A flat brushless motor tilts a surveying telescope. This part holds its fixed coils, closes the magnets' field behind them, and carries a small slip ring.

Positions are from the motor's axis; angles are anticlockwise from the right.

- Coil ring: 58 mm outside, 28 mm inside, bonded on. The gap to the magnets is 0.9 mm.
- Magnets: 16 poles, about 0.45 T at this part, pulling it with an estimated 150 N. Peak torque 0.15 N·m.
- Three posts with M3 threads at 35 mm radius, at 90, 210 and 330 degrees.
- Slip ring: flange 24 mm across on the outer face, three M2 screws at 9.5 mm radius; its 10 mm rotor collar goes through the middle.
- The coils' lead is 2 mm thick, leaves at 15.5 mm radius at 270 degrees, and has its plug already on. It needs a 5 mm bush.
- Dry housing; 3,000 a year.

The part has to be magnetic and flat, so it is cut by laser from 3.04 mm mild steel S235 and zinc-plated. At the rim, half a pole is 5.7 mm wide: 0.45 T × 5.7/3.04 gives 0.84 T in the steel, about half of what saturates it. A sheet half as thick would come close to that.

The disc is 59 mm across, half a millimetre beyond the coils all round. Three ears, 7.4 mm wide, reach out to the posts. A third of the pull, 50 N, bends each at about 24 MPa between the disc and its screw, so the gap holds.

An 11 mm hole in the middle passes the rotor's collar and the coils' plug. From there a 2.6 mm slit leads the wire out to its 5 mm bush hole, so the plug needn't be fitted afterwards. Three M2 threads hold the slip ring. Only these are made after the laser.

CAD program (CadQuery, mm):

```python
"""Tilt coil plate."""

import cadquery as cq

CLEARANCE = {2: 2.4, 2.2: 2.6, 2.5: 2.9, 2.9: 3.3, 3: 3.4}

IRON_T = 3.04
STATOR_R = 35
TILT_MOTOR_D = 58
CAPSULE_SCREW_R, COIL_LEADS_AT = 9.5, (0, -15.5)  # the slip ring's screws, and where the coils' lead leaves
BUSH_HOLE = 5

plate = (
    cq.Workplane("XY")
    .circle(TILT_MOTOR_D / 2 + 0.5)
    .extrude(IRON_T)
    .polarArray(STATOR_R - 6, 90, 360, 3)
    .slot2D(12 + 7.4, 7.4)
    .extrude(IRON_T)
    .polarArray(STATOR_R, 90, 360, 3)
    .circle(CLEARANCE[3] / 2)
    .cutBlind(IRON_T)
    .moveTo(0, 0)
    .circle(5.5)
    .cutBlind(IRON_T)
    .moveTo(*COIL_LEADS_AT)
    .circle(BUSH_HOLE / 2)
    .cutBlind(IRON_T)
    # the coil's plug goes through the middle, and its lead along this slit
    .moveTo(0, COIL_LEADS_AT[1] / 2)
    .rect(2 * 1.3, -COIL_LEADS_AT[1])
    .cutBlind(IRON_T)
    .polarArray(CAPSULE_SCREW_R, 90, 360, 3)
    .circle(2 / 2)
    .cutBlind(IRON_T)
)

result = plate
```
